A 1 mm slab gel is cast between two plates, and this is the inner one, which must let the upper buffer reach the gel's top edge and seal against the tank. Measured from its foot and its middle: the casting stand takes plates 340 mm wide; the tank's rim is at 210 mm and its buffer at about 196 mm; a sponge gasket 7.5 mm wide climbs to the rim at 162 mm on either side; and a comb 305 mm wide comes down from the top. Clamps press with up to 250 N on each side near the rim, the plate may sit 1.5 mm off centre, at least 160 mm of gel must remain below wells 10 mm deep, and 600 plates a year go through buffer, detergent and ethanol wipes.

Gel and ethanol both point to glass: it stays flat, clear and clean. The plate is cut from 4 mm float glass, 340 x 210 mm, and its edges are ground.

A notch opens the top to the buffer. At 308 mm wide it clears the comb by 1.5 mm a side and leaves ears of 16 mm. The gasket runs down their middle with 4.25 mm of glass on either side, or 2.75 when the plate sits off centre. The notch is 20 deep, so the gel ends at 190 mm: the buffer covers it by about 6 mm, and 180 mm of run remains under the wells.

The notch's inner corners have a radius of 4 mm, since a sharp corner in glass starts a crack and can't be ground. The outer corners are rounded to 1 mm for the hands. Only the ends are clamped, so the plate bows between them; 3 mm glass would have just 42% of the stiffness.

The model, in FreeCAD:

```python
"""Notched glass."""

import FreeCAD as App
import Part
from FreeCAD import Vector

GEL_W = 316
GEL_H = 190
SPACER_W, GLASS_T = 12, 4
GLASS_W = GEL_W + 2 * SPACER_W
NOTCH_W, NOTCH_H, NOTCH_R = 308, 20, 4
GLASS_H = GEL_H + NOTCH_H


def glass_outline(notched):
    """Corners as [x, y, radius]."""
    x, n = GLASS_W / 2, NOTCH_W / 2
    notch = [[n, GLASS_H, 1], [n, GEL_H, NOTCH_R], [-n, GEL_H, NOTCH_R], [-n, GLASS_H, 1]] if notched else []
    return [[-x, 0, 1], [x, 0, 1], [x, GLASS_H, 1], *notch, [-x, GLASS_H, 1]]


def rounded_wire(corners):
    """Closed wire through right-angled corners, each rounded to its radius."""
    points = [Vector(x, y, 0) for x, y, _ in corners]
    arcs = []
    for i, (_, _, r) in enumerate(corners):
        corner = points[i]
        start = corner + (points[i - 1] - corner).normalize() * r
        end = corner + (points[(i + 1) % len(points)] - corner).normalize() * r
        centre = start + end - corner
        middle = centre + (corner - centre).normalize() * r
        arcs.append((start, middle, end))

    edges = []
    for i, (start, middle, end) in enumerate(arcs):
        edges.append(Part.LineSegment(arcs[i - 1][2], start).toShape())
        edges.append(Part.Arc(start, middle, end).toShape())
    return Part.Wire(edges)


corners = glass_outline(True)

pane = Part.Face(rounded_wire(corners))

result = pane.extrude(Vector(0, 0, GLASS_T))
Part.show(result)
```
